At the robot's tail, the charging and data sockets and the key isolator need a recessed home. 50 a year.

Datum: middle of the opening's upper edge, on the outer skin, measured along the tail, which faces rearward and 24 degrees up. The opening is 270 wide and runs 52 down to the next panel; the skin is 3 thick. Just inside it is a 6 mm steel plate with two legs, from 142 to 160 out on each side, tapped M4 at ±151, 8 and 34.5 down. The skin must come off while the sockets stay put.

Seen from behind, five sockets with 16 mm bushes sit at -108, -68, 24, 68 and 108. Their caps are 26 across, 34 high over hinge and tab, and stand 19 off their panel. An isolator with a 22 mm bush sits at -22; it enters from inside and wants a 2.5 mm panel. Its key stands 36 off that panel. Hands push and turn here daily, and wet cloths wipe it.

Pocket, flange and ears at three depths would take several bent pieces. At this volume I print it in resin as one and paint it.

The pocket is 16 deep, so the 19 mm caps stand only 3 proud, though the isolator's key stands 20. Its floor is 2.5 thick, as the isolator asks, with 16.3 and 22.3 mm holes on one line at mid-height. The body is 274 wide and passes between the plate's legs.

Ears 5 thick lie behind the legs, and four M4 screws from inside hold them. Plugging loads go into the steel, and the skin lifts away freely. A 2 mm flange behind the skin, 5 wider than the opening on each side and 12 higher, hides the gap at the sides and top.

It doesn't at the bottom. The pocket ends 44.5 down, which alone leaves a slot about 8 high above the next panel, and a wet cloth can wring liquid into it. So the body's lower wall carries an apron 2 thick and 280 wide, as wide as the flange, reaching 56 down behind that panel. Over the middle 240 the panel's inner face lies 5 in from the outer skin's line, so the apron's face goes 7 in and leaves a gap of 2. Near each end the panel steps outward, and the gap widens to nearly 10. Liquid that runs down the apron still ends behind that panel.

One compromise: the pocket faces upward, so its lower inner corner can hold about 5 mm of liquid. The holes start 8 mm above that corner. There is no drain, so it needs wiping dry.

CAD program (build123d, mm):

```python
"""Socket bay. Built on the outer skin at the middle of the opening's upper edge: x to the right seen from behind, y up along the tail, z outward. It is screwed to the tail plate, and stays when the shell comes off."""

from math import cos, radians
from build123d import *

SIDES = (-1, 1)  # left, right, seen from behind
WALL = 3  # formed panels and printed covers
BOND = 0.1  # gap between the skin and the flange
CLEAR = {3: 3.4, 4: 4.5, 5: 5.5, 6: 6.6, 8: 9}
HIGH = (Align.CENTER, Align.CENTER, Align.MAX)
FLIP = Rot(180, 0, 0)
TAIL_LEAN = 24
SKIRT_TOP = 268
PORT_W, PORT_TOP, PORT_DEPTH = 270, 316, 16
PORT_X = {"Blue socket": (-108, -68, 108), "Isolator": (-22,), "Black socket": (24,), "Green socket": (68,)}
BUTTON_D = 16
TAIL_PLATE_T = 6
ISOLATOR_D = 22


def cosd(a):
    return cos(radians(a))


BAY_H = (PORT_TOP - SKIRT_TOP) / cosd(TAIL_LEAN) - 8
SOCKET_PLACES = {name: [Pos(x, -BAY_H / 2, -PORT_DEPTH) for x in xs] for name, xs in PORT_X.items()}
BAY_EAR_Y, BAY_EAR_T = PORT_W / 2 + 16, 5
BAY_APRON_LOW, BAY_APRON_IN = 56, 7  # lower edge and outer face of the apron behind the next panel
BAY_HOLES = [Pos(s * BAY_EAR_Y, y, -WALL - TAIL_PLATE_T - BAY_EAR_T) * FLIP for s in SIDES for y in (-8, 10 - BAY_H)]


def pad(w, h, r=0, at=(0, 0), angle=0):
    """A rectangle, a rounded rectangle or, with r half its height, a slot."""
    with BuildSketch() as sketch:
        with Locations(at):
            if 2 * r >= h:
                SlotOverall(w, h, rotation=angle)
            elif r:
                RectangleRounded(w, h, r, rotation=angle)
            else:
                Rectangle(w, h, rotation=angle)
    return sketch.sketch


def drill(places, d, depth, above=0):
    """Holes down from each place, begun a little above it on a curved face."""
    with Locations(*[p * Pos(0, 0, above) for p in places]):
        Cylinder(d / 2, depth + above, align=HIGH, mode=Mode.SUBTRACT)


high = BAY_H
with BuildPart() as part:
    extrude(Plane.XY.offset(-WALL - BOND) * pad(PORT_W + 10, high + 12, 8, (0, 6 - high / 2)), -2)
    extrude(Plane.XY.offset(-WALL - BOND) * pad(PORT_W + 4, high + 2, 8, (0, 1 - high / 2)), WALL - PORT_DEPTH - 2.5 + BOND)
    extrude(Plane.XY.offset(-WALL - TAIL_PLATE_T) * pad(2 * BAY_EAR_Y + 16, high + 2, 4, (0, 1 - high / 2)), -BAY_EAR_T)
    drill(BAY_HOLES, CLEAR[4], BAY_EAR_T)
    extrude(Plane.XY.offset(-BAY_APRON_IN) * pad(PORT_W + 10, 20, at=(0, 10 - BAY_APRON_LOW)), -2)  # begins beside the body's round corners; the pocket's cut clears the rest
    extrude(pad(PORT_W - 2, high - 3, 7, (0, 0.5 - high / 2)), -PORT_DEPTH, mode=Mode.SUBTRACT)
    for name, places in SOCKET_PLACES.items():
        drill(places, (ISOLATOR_D if name == "Isolator" else BUTTON_D) + 0.3, 5)

result = part.part
```
